Top plate of a wafer aligner. It holds spindle and edge sensor in line. Sizes in mm from the spindle's axis.

Below it:
- Side plates, 12 wide, at y ±69.5: M5 threads at x ±42.5, 4 mm pins at x -25.
- Spindle housing: 52 pilot; four M4 on a 75 circle, at 45 degrees.
- Valve block: M3 at x 61 and 79, y 41. Cable post: M3 at (72, -16.5).
- Optical sensor at (0, -58.1), looking up: lens 18.5 x 8, 5 above the side plates. Its body is 31 x 10.8, and its cable leaves toward +x. A 2 mm foam gasket round the lens, squeezed to 1.4, seals it to the plate.
- Body to close: x -83.5 to 86.5, y ±77, with its four corners cut off at 45 degrees, where x + y (without their signs) passes 137.1.

On top:
- Edge sensor: M4 at x 66 and 98, 3 mm pins at x 82, all at y ±26.
- Brackets: M4 at (±77, ±114), 3 mm pins at y ±102.5 and ±122.5.
- Posts: M4 at (±121, ±102.5). Fences: M2 at x 0 and ±77, y ±130.5.
- Cable bush at (72, 0): 19 hole, 3 web.

Room 300 square; keep it light. 60 a year.

Spindle and edge sensor must keep their places, so one plate carries both. It is milled from 6061, 267 mm square and 8 thick, with its corners cut to a 329 mm circle. Eight millimetres let the M5 heads sink 5.2 and leave 2.8 under them.

The middle stays at full thickness: a land of 174 x 155 mm closes the body, and another runs out under the edge sensor. Elsewhere the underside is pocketed 4 mm deep, between a 5 mm rim and ribs of 5 to 10. Pocket corners have a 4 mm radius for the cutter.

Pocketing lets the plate move, so the pilot bore and pin holes are cut last, in one set-up. One side-plate pin enters a round hole. The other enters a slot, 5 mm long in y, which takes up the error in the plates' spacing. Countersinks lead both pins in.

Over the optical sensor, a 6.4 mm pocket holds its top, and a 21 x 9 mm opening clears the lens.

The part in CadQuery (millimetres):

```python
"""Deck."""

import math
import cadquery as cq

EDGE = 0.5  # chamfer on handled edges and lead-ins
BREAK = 0.3  # chamfer on milled edges
DRILL_POINT = 0.3  # length of a 118 degree point, in diameters
CLEAR = {2: 2.4, 2.5: 2.9, 3: 3.4, 4: 4.5, 5: 5.5, 6: 6.6}
COUNTERBORE = {2: (4.4, 2.2), 2.5: (5, 2.8), 3: (6, 3.5), 4: (8, 4.2), 5: (9.5, 5.2), 6: (11.5, 6.4)}  # diameter, depth
FRAME_DOWEL = (4, 10)  # diameter, length
DECK_DOWEL = (3, 8)
DOWEL_TIGHT, DOWEL_FREE, DOWEL_ROOM = -0.02, 0.03, 0.8  # reamed under and over size; room behind the pin
DOWEL_SLOT_L = 5  # takes up the error in the supports' spacing
DOWEL_LEAD = 1.5  # countersinks that lead the deck onto its dowels
REAM_STOCK, REAM_RUN_OUT = 0.2, 0.6  # the drill under a reamer is so much smaller and deeper
BASE_W = 170
SUPPORT_SCREW_PITCH = 85
SUPPORT_PITCH = 139
SUPPORT_T = 12
SUPPORT_DOWEL_PITCH = 50
COVER_Y = (SUPPORT_PITCH + SUPPORT_T) / 2  # inner faces from here on
COVER_CORNER = 135  # x + y on the inside of the body's slanted corners
PANEL_X = BASE_W / 2
DECK_W, DECK_D = 267, 329  # a square whose corners lie on a circle
DECK_T = 8
DECK_RIM = 5
POCKET_DEPTH = 4
POCKET_R, POCKET_FLOOR_R = 4, 1
WIDE_RIB, THIN_RIB, SLANT_RIB = 10, 5, 6
CORNER_LAND = (112, 94)  # inner corner of the land under each catch pin
PIN_X, PIN_Y = 121, 102.5
NEST_X, NEST_Y = 77, 114  # screws of the nest brackets, each on a tongue from the rim
FENCE_Y = 130.5
SENSOR_LAND_X, ROOF_MARGIN = 105, 2
GROMMET_X, GROMMET_WELL_D = 72, 23
GROMMET_HOLE = 19
GROMMET_WEB = 3
BRACKET_DOWEL_Y = (-11.5, 8.5)
WAFER_D = 200
FLANGE_PCD = 75
PILOT_D = 52
PORT_FACE_Y = 26
BEAM_X = WAFER_D / 2
FOOT_W = 62
FOOT_SCREW_X, FOOT_DOWEL_X, FOOT_HOLE_Y = (-34, -2), -18, 26
PRESENCE = (20, 31, 10.8)  # depth, length, thickness
PRESENCE_Y = -(SUPPORT_PITCH - SUPPORT_T - PRESENCE[2]) / 2
PRESENCE_POCKET, PRESENCE_POCKET_X, PRESENCE_POCKET_R = (54, 15, 6.4), 8, 3  # under the deck, for the sensor and the bend of its cable
PRESENCE_OPENING, PRESENCE_FLARE = (21, 9), 1  # no pane or wall stands before the lens
ELBOW_H = 12
LINE_Y = PORT_FACE_Y + ELBOW_H
MANIFOLD_X = 70
MANIFOLD_SCREW_PITCH, MANIFOLD_SCREW_Y = 18, 3
TIE_POST_Y = -16.5


def grid(pitch_x, pitch_y, x=0):
    """The four corners of a rectangle about (x, 0)."""
    return [(x + i * pitch_x / 2, j * pitch_y / 2) for j in (-1, 1) for i in (-1, 1)]


def polar(radius, angle):
    return radius * math.cos(math.radians(angle)), radius * math.sin(math.radians(angle))


def bolt_circle(pcd, count, start=45):
    return [polar(pcd / 2, start + k * 360 / count) for k in range(count)]


def shifted(points, dx, dy):
    return [(x + dx, y + dy) for x, y in points]


def dowel_hole(dowel, fit):
    """The reamed hole and the drilled one under it, as a solid below the origin."""
    reamed_r, drilled_r = (dowel[0] + fit) / 2, (dowel[0] - REAM_STOCK) / 2
    reamed = dowel[1] / 2 + DOWEL_ROOM
    drilled = reamed + REAM_RUN_OUT
    return (
        cq.Workplane("XZ")
        .polyline([
            (0, 0),
            (reamed_r, 0),
            (reamed_r, -reamed),
            (drilled_r, -reamed),
            (drilled_r, -drilled),
            (0, -drilled - DRILL_POINT * 2 * drilled_r),
        ])
        .close()
        .revolve()
        .val()
    )


SUPPORT_SCREWS = grid(SUPPORT_SCREW_PITCH, SUPPORT_PITCH)
BASE_DOWELS = grid(SUPPORT_DOWEL_PITCH, SUPPORT_PITCH)
SUPPORT_DOWELS = BASE_DOWELS[::2]  # at -x only, so that the deck goes on one way
CATCH_PINS = grid(2 * PIN_X, 2 * PIN_Y)
BRACKETS = grid(2 * NEST_X, 2 * NEST_Y)
BRACKET_DOWELS = [point for y in BRACKET_DOWEL_Y for point in grid(2 * NEST_X, 2 * (NEST_Y + y))]
FENCE_SCREW_X = (-NEST_X, 0, NEST_X)
FENCE_SCREWS = [(x, y) for y in (-FENCE_Y, FENCE_Y) for x in FENCE_SCREW_X]
FLANGE_SCREWS = bolt_circle(FLANGE_PCD, 4)
FOOT_SCREWS = [(x, y) for x in FOOT_SCREW_X for y in (-FOOT_HOLE_Y, FOOT_HOLE_Y)]
FOOT_DOWELS = [(FOOT_DOWEL_X, y) for y in (-FOOT_HOLE_Y, FOOT_HOLE_Y)]
MANIFOLD_SCREWS = [(side * MANIFOLD_SCREW_PITCH / 2, MANIFOLD_SCREW_Y) for side in (-1, 1)]


def plate(width, depth, thickness, points=((0, 0),)):
    """Rectangular plates that stand on the XY plane."""
    return cq.Workplane("XY").pushPoints(points).rect(width, depth).extrude(thickness)


def deck_pockets():
    """The deck's underside less its rim, ribs, tongues and lands."""
    body_x, body_y = PANEL_X + ROOF_MARGIN, COVER_Y + ROOF_MARGIN
    pockets = (
        cq.Workplane("XY")
        .circle(DECK_D / 2 - DECK_RIM)
        .extrude(POCKET_DEPTH)
        .intersect(plate(DECK_W - 2 * DECK_RIM, DECK_W - 2 * DECK_RIM, POCKET_DEPTH))
        .cut(plate(WIDE_RIB, DECK_W, POCKET_DEPTH))
        .cut(plate(DECK_W, THIN_RIB, POCKET_DEPTH))
    )
    for side in (-1, 1):
        angle = side * math.degrees(math.atan2(PIN_Y, PIN_X))
        pockets = pockets.cut(plate(DECK_D, SLANT_RIB, POCKET_DEPTH).rotate((0, 0, 0), (0, 0, 1), angle))
    corner_lands = plate(
        DECK_W - 2 * CORNER_LAND[0], DECK_W - 2 * CORNER_LAND[1], POCKET_DEPTH, grid(DECK_W, DECK_W)
    )
    tongues = plate(WIDE_RIB, DECK_W - 2 * NEST_Y + WIDE_RIB, POCKET_DEPTH, grid(2 * NEST_X, DECK_W))
    # the land that closes the body
    roof = plate(2 * body_x, 2 * body_y, POCKET_DEPTH).edges("|Z").chamfer(PANEL_X + COVER_Y - COVER_CORNER)
    sensor_land = plate(SENSOR_LAND_X, FOOT_W, POCKET_DEPTH, [(SENSOR_LAND_X / 2, 0)])
    return (
        pockets.cut(corner_lands)
        .cut(tongues)
        .cut(roof)
        .cut(sensor_land)
        .edges("|Z")
        .fillet(POCKET_R)
        .faces(">Z")
        .edges()
        .fillet(POCKET_FLOOR_R)
    )


top = cq.Workplane("XY", origin=(0, 0, DECK_T))
underside = cq.Workplane(cq.Plane(origin=(0, 0, 0), xDir=(1, 0, 0), normal=(0, 0, -1)))
deck_dowel_hole = dowel_hole(DECK_DOWEL, DOWEL_TIGHT)

deck = (
    cq.Workplane("XY")
    .circle(DECK_D / 2)
    .extrude(DECK_T)
    .intersect(plate(DECK_W, DECK_W, DECK_T))
    .edges("|Z")
    .fillet(POCKET_R + DECK_RIM)
    .cut(deck_pockets())
    .faces("<Z or >Z")
    .edges()
    .chamfer(BREAK)
)
deck = (
    deck.copyWorkplane(underside)
    .pushPoints(FENCE_SCREWS)
    .cboreHole(CLEAR[2], *COUNTERBORE[2])
    .pushPoints(CATCH_PINS + BRACKETS)
    .hole(CLEAR[4])
)

# Seats of spindle, supports, manifold and sensors
deck = (
    deck.copyWorkplane(underside)
    .pushPoints([(0, 0)])
    .cskHole(PILOT_D, PILOT_D + 2 * EDGE, 90)
)
deck = (
    deck.copyWorkplane(top)
    .pushPoints(FLANGE_SCREWS)
    .cboreHole(CLEAR[4], *COUNTERBORE[4])
    .pushPoints(SUPPORT_SCREWS)
    .cboreHole(CLEAR[5], *COUNTERBORE[5])
    .pushPoints(SUPPORT_DOWELS[:1])
    .hole(FRAME_DOWEL[0] + DOWEL_FREE)
    .pushPoints(SUPPORT_DOWELS[1:])
    .slot2D(DOWEL_SLOT_L, FRAME_DOWEL[0] + DOWEL_FREE, 90)
    .cutThruAll()
)
deck = (
    deck.copyWorkplane(underside)
    .pushPoints(SUPPORT_DOWELS)
    .cskHole(FRAME_DOWEL[0], FRAME_DOWEL[0] + 2 * DOWEL_LEAD, 90)
)
deck = (
    deck.copyWorkplane(top)
    .pushPoints(BRACKET_DOWELS + shifted(FOOT_DOWELS, BEAM_X, 0))
    .cutEach(lambda loc: deck_dowel_hole.moved(loc), True)
    .pushPoints(shifted(MANIFOLD_SCREWS, MANIFOLD_X, LINE_Y))
    .cboreHole(CLEAR[3], *COUNTERBORE[3])
    .pushPoints(shifted(FOOT_SCREWS, BEAM_X, 0))
    .hole(4)
    .pushPoints([(GROMMET_X, 0)])
    .hole(GROMMET_HOLE)
    .pushPoints([(GROMMET_X, 0)])
    .cskHole(GROMMET_WELL_D, GROMMET_WELL_D + 2 * EDGE, 90, DECK_T - GROMMET_WEB)
    .pushPoints([(GROMMET_X, TIE_POST_Y)])
    .cboreHole(CLEAR[3], *COUNTERBORE[3])
)

presence_pocket = (
    plate(*PRESENCE_POCKET, [(PRESENCE_POCKET_X, PRESENCE_Y)])
    .edges("|Z")
    .fillet(PRESENCE_POCKET_R)
)
presence_opening = (
    plate(*PRESENCE_OPENING, DECK_T, [(0, PRESENCE_Y)])
    .edges("|Z")
    .fillet(PRESENCE_POCKET_R)
)
deck = (
    deck.cut(presence_pocket)
    .cut(presence_opening)
    .edges(
        cq.selectors.BoxSelector(
            (-PRESENCE_OPENING[0] / 2 - 1, PRESENCE_Y - PRESENCE_OPENING[1] / 2 - 1, DECK_T - 0.1),
            (PRESENCE_OPENING[0] / 2 + 1, PRESENCE_Y + PRESENCE_OPENING[1] / 2 + 1, DECK_T + 0.1),
        )
    )
    .chamfer(PRESENCE_FLARE)
)

result = deck
```
